The front shell of a robot's ultrasonic sensor holds two transducers and takes the bumps. Its front face is z = 0, rearward positive, origin in the middle.

It fits from the front into a bracket 5 mm thick with a window 48.2 x 29.2, corners R3.6. Two 8-32 screws, heads 8.2 across and 2.9 high, hold it at x = ±31.5. The transducers are 16 mm cans, 12 high, 26 apart, soldered to a 43.4 x 24.4 x 1.6 board whose front is at z = 9.5; their mouths must be free. A rear cover, 47 x 28 outside, clamps the board with 2.2 mm tapping screws at (18.8, 9.3) and (-18.8, -9.3), which reach forward to z = 3.1.

Running into a wall puts about 200 N on the front. Annual quantity is 400.

A run into a wall should end in the bracket, not in the transducers. The shell therefore has a 4 mm flange, 52 x 30, with an ear for each screw, and the flange bears on the bracket at both ends of the window. The cans stand 2.5 mm proud and the screw heads 2.9, so a flat wall meets the heads first. A table leg can still hit a can.

At 400 a year the shell is sintered in PA12, open side up. The body is 47 x 28 with 1.5 mm walls and a 2 mm front, and has 0.6 mm of play in the window. The transducer holes are 16.8 mm, so the cans don't touch.

Two columns carry the board at z = 9.5. Their pilots are 1.6 mm wide and 7.3 deep, which leaves 2.2 mm closed in front. The rim ends at z = 10.05, below the board's rear face, so the cover can clamp the board.

CAD program (OpenSCAD, mm):

```openscad
// Sensor case.

$fn = 96;

UNC_HOLE = 4.5;
TAP_BOSS = 6;
PRINTED_PILOT = 1.6;  // still grips when it prints 0.25 large
WINDOW_PLAY = 0.4;
FLANGE_R = 4;
FLANGE_T = 4;
FLANGE_FILLET = 0.8;
EAR_D = 9.5;
RIM_GAP = 0.5;
PCB_T = 1.6;
WALL = 2;
SONAR_FACE_W = 52;
SONAR_FACE_H = 30;
SONAR_EARS = 63;
SONAR_W = 47;
SONAR_H = 28;
SONAR_R = 3;
SONAR_WALL = 1.5;
EYE_SPACING = 26;
TRANSDUCER_D = 16;
SONAR_BOARD_Z = 9.5;
SONAR_SCREWS = [[18.8, 9.3], [-18.8, -9.3]];
SONAR_SPLIT = SONAR_BOARD_Z + PCB_T;
SONAR_PILOT = 7.3;
SONAR_CASE_RIM = SONAR_BOARD_Z + (PCB_T - RIM_GAP) / 2;
eps = 0.01;

module rounded_rect(width, height, r) {
    offset(r = r) square([width - 2 * r, height - 2 * r], center = true);
}

// Disc with its bottom edge rounded
module flange_disc(r) {
    f = FLANGE_FILLET;
    rotate_extrude()
        polygon(concat(
            [[0, 0]],
            [for (i = [0:24]) let (a = -90 + i * 90 / 24) [r - f + f * cos(a), f + f * sin(a)]],
            [[r, FLANGE_T], [0, FLANGE_T]]
        ));
}

module eared_flange(width, height, ears) {
    hull()
        for (x = [-1, 1], y = [-1, 1])
            translate([x * (width / 2 - FLANGE_R), y * (height / 2 - FLANGE_R), 0])
                flange_disc(FLANGE_R);
    hull()
        for (x = [-1, 1])
            translate([x * ears / 2, 0, 0])
                flange_disc(EAR_D / 2);
}

module shell() {
    difference() {
        union() {
            eared_flange(SONAR_FACE_W, SONAR_FACE_H, SONAR_EARS);
            linear_extrude(SONAR_CASE_RIM)
                rounded_rect(SONAR_W, SONAR_H, SONAR_R);
        }
        translate([0, 0, WALL])
            linear_extrude(SONAR_SPLIT)
                rounded_rect(SONAR_W - 2 * SONAR_WALL, SONAR_H - 2 * SONAR_WALL, SONAR_R - SONAR_WALL);
    }
}

module screw_bosses() {
    for (p = SONAR_SCREWS)
        translate([p.x + 0.6 * sign(p.x), p.y + 0.6 * sign(p.y), WALL - eps])
            linear_extrude(SONAR_BOARD_Z - WALL + eps)
                rounded_rect(TAP_BOSS + 0.4, TAP_BOSS + 0.4, 2.6);
}

difference() {
    union() {
        shell();
        screw_bosses();
    }
    // screw pilots
    for (p = SONAR_SCREWS)
        translate([p.x, p.y, SONAR_BOARD_Z - SONAR_PILOT])
            cylinder(d = PRINTED_PILOT, h = SONAR_PILOT + eps);
    // ear holes
    for (x = [-1, 1])
        translate([x * SONAR_EARS / 2, 0, -eps])
            cylinder(d = UNC_HOLE, h = FLANGE_T + 2 * eps);
    // transducer windows
    for (x = [-1, 1])
        translate([x * EYE_SPACING / 2, 0, -eps])
            cylinder(r = TRANSDUCER_D / 2 + WINDOW_PLAY, h = SONAR_BOARD_Z + 2 * eps);
}
```
